At the end of a robot's upper arm, this piece carries the elbow joint. Its datum is the centre of the beam's end face; the beam is 20 mm deep and 30 mm wide, with M3 threads at ±7 mm in depth and ±12 mm in width. The elbow axis runs across the width, 36 mm in front and 16 mm beyond the end. A servo horn and an idler face outward at ±20 mm, each 19.5 mm across with four M2.5 threads on a 14 mm circle and a centre screw within 8 mm. Between them turns the forearm's end, 34.8 mm wide, from 4° past folded through to 266°. Its two outer cheeks reach 15 mm to each side of its centre line; the servo that they hold, 30 mm wide, reaches 12.35 mm. A lead 1.3 mm thick leaves the beam's front at its end and must be tied there. The elbow holds 2.0 N m and 8.8 N, and stalls at 2.94 N m. Yearly need: 1,500.

A U of 2 mm 5052, laser-cut and folded twice, reaches both discs from one floor and needs no tool of its own. The legs' inner faces are 40 mm apart, which leaves 2.6 mm beside the forearm on each side for its lead. Each leg ends in a round eye 20 mm across, with an 8 mm opening that leaves the centre screw in reach. Windows lighten the legs, and a row of 1 mm slots stands beside each eye.

Four M3 screws hold the floor to the beam. With the upper arm upright and the forearm level they take 2.0 + 8.8 × 0.036 = 2.3 N m over 14 mm, or 82 N on each of two screws.

The floor's front edge is 12.5 mm from the beam's centre. At 266° the forearm's edge passes there 2.6 mm above the beam's end, so it clears the 2 mm floor by 0.6 mm. An 11 × 13 mm opening leaves a front bar 7 mm wide, and a cable tie round it holds the lead. The tie's 1 mm strap and the 1.65 mm screw heads stand up to 3.65 mm above the beam's end, but between the cheeks, where the servo passes more than 5 mm above it. Sideways it is tight: the heads, 5.7 mm across, reach 12 + 2.85 = 14.85 mm from the middle, 0.15 mm short of the cheeks, and the 3.4 mm holes let the fork shift by 0.2 mm. So centre the fork on the beam before tightening its screws, and swing the forearm to 266° by hand to see that it passes them.

CAD program (CadQuery, mm):

```python
"""Elbow fork. Stands on the upper beam's end, and reaches forward to the elbow's horns."""

import cadquery as cq

UPPER_LENGTH = 225
ELBOW_AHEAD = 36
SHEET = 2
M3_CLEAR = 3.4
SERVO_DEPTH = 30
HORN_FACE = 5
HORN_CIRCLE = 14
HORN_CLEAR = 2.7
HORN_EYE = 8
EYE_R = 10
YOKE_OPENING = (11, 13)
BEAM_END = 209
UPPER_PORTS = (14, 24)
FORK_HALF = SERVO_DEPTH / 2 + HORN_FACE + SHEET
SLOT_WIDTH, SLOT_PITCH, SLOT_TOP, SLOT_FIRST = 1, 2.3, 5.3, 11
ELBOW_WIDTH, ELBOW_CORNER, ELBOW_SLOTS = 25, 9.5, (10.6, 10.6, 10.6, 10.6, 8.6, 6.4)
ELBOW_TONGUE = [(14.5, 17.5), (19, 13)]  # its floor runs on behind the beam
ELBOW_WINDOWS = [[(-10, 9.3), (7.8, 9.3), (7.8, 15), (0.5, 21.3), (-10, 11)], [(-11.7, 17.4), (-7.3, 21.5), (-11.7, 21.5)]]


def horn_pattern(eye):
    """The opening and four screw holes that meet a servo horn."""
    return (
        cq.Workplane(eye)
        .circle(HORN_EYE / 2)
        .polarArray(HORN_CIRCLE / 2, 0, 360, 4)
        .circle(HORN_CLEAR / 2)
        .extrude(FORK_HALF, both=True)
    )


def grille(eye, lengths):
    """The row of narrow slots beside a fork's eye."""
    slots = cq.Workplane(eye)
    for k, length in enumerate(lengths):
        slots = slots.pushPoints([(SLOT_FIRST + k * SLOT_PITCH, SLOT_TOP - length / 2)]).slot2D(length, SLOT_WIDTH, 90)
    return slots.extrude(FORK_HALF, both=True)


ELBOW_RISE = UPPER_LENGTH - BEAM_END

top, half, under = ELBOW_RISE + EYE_R, ELBOW_WIDTH / 2, ELBOW_RISE - EYE_R
length = 2 * (ELBOW_AHEAD + EYE_R)

# folded strip
inside = (
    cq.Workplane("XY", origin=(0, 0, SHEET))
    .box(length, 2 * (FORK_HALF - SHEET), top, centered=(True, True, False))
    .edges("|X and <Z")
    .fillet(SHEET)
)
fork = (
    cq.Workplane("XY")
    .box(length, 2 * FORK_HALF, top, centered=(True, True, False))
    .edges("|X and <Z")
    .fillet(2 * SHEET)
    .cut(inside)
)

# side outline
outline = (
    cq.Workplane("XZ")
    .moveTo(-half, 0)
    .lineTo(half, 0)
    .lineTo(half, top - ELBOW_CORNER)
    .lineTo(half - ELBOW_CORNER, top)
    .lineTo(-ELBOW_AHEAD, top)
    .threePointArc((-ELBOW_AHEAD - EYE_R, ELBOW_RISE), (-ELBOW_AHEAD, under))
    .lineTo(-half - 1.5, under)
    .lineTo(-half, under - 1.5)
    .close()
    .extrude(FORK_HALF, both=True)
)
fork = fork.intersect(outline)

# openings in the sides
eye = cq.Plane.named("XZ", origin=(-ELBOW_AHEAD, 0, ELBOW_RISE))
fork = fork.cut(horn_pattern(eye)).cut(grille(eye, ELBOW_SLOTS))
for window in ELBOW_WINDOWS:
    fork = fork.cut(cq.Workplane("XZ").polyline(window).close().extrude(FORK_HALF, both=True))

# tongue
edge = [(half, ELBOW_TONGUE[0][1]), *ELBOW_TONGUE]
fork = fork.union(
    cq.Workplane("XY").polyline([(x, -y) for x, y in edge] + edge[::-1]).close().extrude(SHEET)
)

# openings in the floor
yoke = cq.Workplane("XY").box(*YOKE_OPENING, SHEET, centered=(True, True, False)).edges("|Z").fillet(1.5)
ports = cq.Workplane("XY").rarray(*UPPER_PORTS, 2, 2).circle(M3_CLEAR / 2).extrude(SHEET)
fork = fork.cut(yoke).cut(ports)

result = fork
```
